- This gear takes drive from an idler and turns a wheel axle in a robot's sealed, greased body.
- Idler: 36 teeth, module 1, 20 degrees, 5 mm wide; centre distance 32 mm.
- Positions along the axle from the body's centre plane: idler teeth 23 to 28; axle shoulder at 28; a loose washer, 12 x 18 mm, ends at 17. The gear must fill the space between washer and shoulder.
- Axle 11.98 mm in diameter, with a 4 x 4 key, square-ended, from 17.3 to 27.3; it stands 1.5 mm out of the axle.
- Torque up to 6.8 N m, both ways, at 58 rpm.
- 240 a year.

Centre distance and module fix 28 teeth: 2 × 32 − 36. At 6.8 N m the tooth force is 6.8 / 0.014 = 486 N. On a 5 mm face that gives about 280 MPa at the root, reversing with the drive, so I take 16MnCr5, hobbed and then case-hardened.

A bare 5 mm disc would leave the key little to push on. The gear therefore has a hub of 20 mm diameter, 6 mm long, on its inner side. It fills the space to the washer and lets the key work over its full 10 mm: 1,133 N / (10 × 1.5) = 76 MPa.

The hub is well below the 25.5 mm root diameter, so the hob runs out freely. Over the keyway, 1.8 mm deep, 2.2 mm of hub wall is left. The inner corner where hub meets teeth is rounded to 0.6 mm, because hardened steel cracks from sharp ones. The keyway's two floor corners lie under the thinnest wall, so the broach rounds them too, to 0.15 mm, before hardening; the key ends 0.3 mm short of the floor and clears the radius.

CAD program (CadQuery, mm):

```python
"""Front axle gear. z = 0 is the hub's end at the washer, 17 mm from the body's centre plane; z runs outward."""

import math
import cadquery as cq

EDGE = 0.4  # lead-in of seats and edge break of turned pieces
BODY_MODULE = 1
AXLE_TEETH = 28
SPUR_AT, SPUR_W, GEAR_BORE, GEAR_HUB_D, GEAR_HUB_AT = 23, 5, 12, 20, 17
AXLE_KEY = (4, 10)
KEYWAY_R = 0.15  # the broach rounds the floor's corners, from which the hardened hub could crack
HUB_KEY_DEPTH = 1.8  # DIN 6885: depth in the hub
ROOT_R = 0.6


def polar(r, angle):
    return r * math.cos(math.radians(angle)), r * math.sin(math.radians(angle))


def backlash(module):
    return max(0.06, round(0.07 * module + 0.01, 2))


def flank(module, teeth):
    """Radius and half the tooth's angle along a 20 degree involute, from root to tip."""
    pitch, involute = module * teeth / 2, lambda a: math.tan(a) - a
    base, root = pitch * math.cos(math.radians(20)), pitch - 1.25 * module
    start = max(base, root)
    radii = [start + (pitch + module - start) * (k / 4) ** 1.4 for k in range(5)]
    at_base = (math.pi * module - backlash(module)) / (4 * pitch) + involute(math.radians(20))
    return root, [(r, math.degrees(at_base - involute(math.acos(base / r)))) for r in radii]


def tooth_gaps(module, teeth, z, width):
    """The gaps between the teeth, open beyond the tips; a tooth points along +x."""
    root, side = flank(module, teeth)
    step = 360 / teeth
    beyond = side[-1][0] + 0.3 * module
    rise = [polar(r, step / 2 - half) for r, half in side]
    fall = [(x, -y) for x, y in reversed(rise)]
    foot = polar(root, step / 2 - side[0][1])
    outer = polar(beyond, step / 2 - side[-1][1])
    gap = (
        cq.Workplane("XY", origin=(0, 0, z))
        .moveTo(outer[0], -outer[1])
        .lineTo(*fall[0])
        .spline(fall[1:], includeCurrent=True)
        .lineTo(foot[0], -foot[1])
        .threePointArc((root, 0), foot)
        .lineTo(*rise[0])
        .spline(rise[1:], includeCurrent=True)
        .lineTo(*outer)
        .close()
        .extrude(width)
        .val()
    )
    return (
        cq.Workplane("XY")
        .polarArray(0, step / 2, 360, teeth)
        .eachpoint(lambda loc: gap.moved(loc))
    )


length = SPUR_AT + SPUR_W - GEAR_HUB_AT
spur_z = SPUR_AT - GEAR_HUB_AT
bore_r, hub_r = GEAR_BORE / 2, GEAR_HUB_D / 2
tip_r = BODY_MODULE * (AXLE_TEETH + 2) / 2

# turned blank
blank = (
    cq.Workplane("XZ")
    .moveTo(bore_r + EDGE, 0)
    .lineTo(hub_r - EDGE, 0)
    .lineTo(hub_r, EDGE)
    .lineTo(hub_r, spur_z - ROOT_R)
    .tangentArcPoint((hub_r + ROOT_R, spur_z), relative=False)
    .lineTo(tip_r - EDGE, spur_z)
    .lineTo(tip_r, spur_z + EDGE)
    .lineTo(tip_r, length - EDGE)
    .lineTo(tip_r - EDGE, length)
    .lineTo(bore_r + EDGE, length)
    .lineTo(bore_r, length - EDGE)
    .lineTo(bore_r, EDGE)
    .close()
    .revolve(360, (0, 0), (0, 1))
)

keyway = (
    cq.Workplane("XY")
    .box(bore_r + HUB_KEY_DEPTH, AXLE_KEY[0], length, centered=(False, True, False))
    .edges("|Z and >X")
    .fillet(KEYWAY_R)
)

result = blank.cut(tooth_gaps(BODY_MODULE, AXLE_TEETH, spur_z, SPUR_W)).cut(keyway)
```
